- Eight of these carry a walking toy robot; 800,000 a year.
- Each must roll easily when its foot moves ahead, and grip the floor when a ratchet locks its axle.
- Axle: 2 mm steel with a knurled seat, 2.12 mm over the knurl; its centre runs 5.5 mm above the floor. The roller must turn with it, without glue.
- Window in the foot: 6.3 mm wide and 12.4 mm long at its narrowest. There the roller has 0.4 mm on the side toward the foot's middle and 0.9 mm on the outer side. The roller must run free in it.
- Load: 0.6 N in use, 9.3 N when a child leans on the toy.
- Floors: wood, tile and laminate, which it must not mark; dust is normal.

Grip on smooth floors calls for rubber, and thermoplastic rubber can be moulded as fast as any other plastic. At 800,000 a year that matters more than the last bit of wear.

The axle's height fixes the diameter at 11 mm. A width of 5 mm leaves 1.3 mm in the window, 0.4 mm of it on the inner side. Each axle has a roller at both ends, so it can shift at least 0.4 mm either way before one of them rubs.

The tread has 24 shallow grooves, 0.35 mm deep, about 1.4 mm apart. They give dust somewhere to go and leave edges that bite when the axle locks. 

The roller is solid, so its whole width holds the axle. The bore is 1.94 mm for a 2 mm pin with a 2.12 mm knurl, with a 0.3 mm chamfer at both ends, so either side can go on first. If a leaning child drags the toy back, the seat must pass about 41 mN·m (9.3 N x 0.8 x 5.5 mm). Whether it slips first is to be tested.

The part in CadQuery (millimetres):

```python
"""Roller, drawn about its centre with the axle along z; in the foot the axle lies level, 5.5 mm above the floor."""

import cadquery as cq

AXLE_D = 2
ROLLER_D = 11
ROLLER_W = 5
ROLLER_RIBS = 24


grooves = (
    cq.Workplane("XY")
    .polarArray(ROLLER_D / 2 + 0.1, 180 / ROLLER_RIBS, 360, ROLLER_RIBS)
    .circle(0.45)
    .extrude(ROLLER_W, both=True)
)

roller = (
    cq.Workplane("XY")
    .cylinder(ROLLER_W, ROLLER_D / 2)
    .faces(">Z")
    .workplane()
    .hole(AXLE_D - 0.06)
    .edges("%CIRCLE")
    .edges(cq.selectors.RadiusNthSelector(0))
    .chamfer(0.3)
    .cut(grooves)
)

result = roller
```
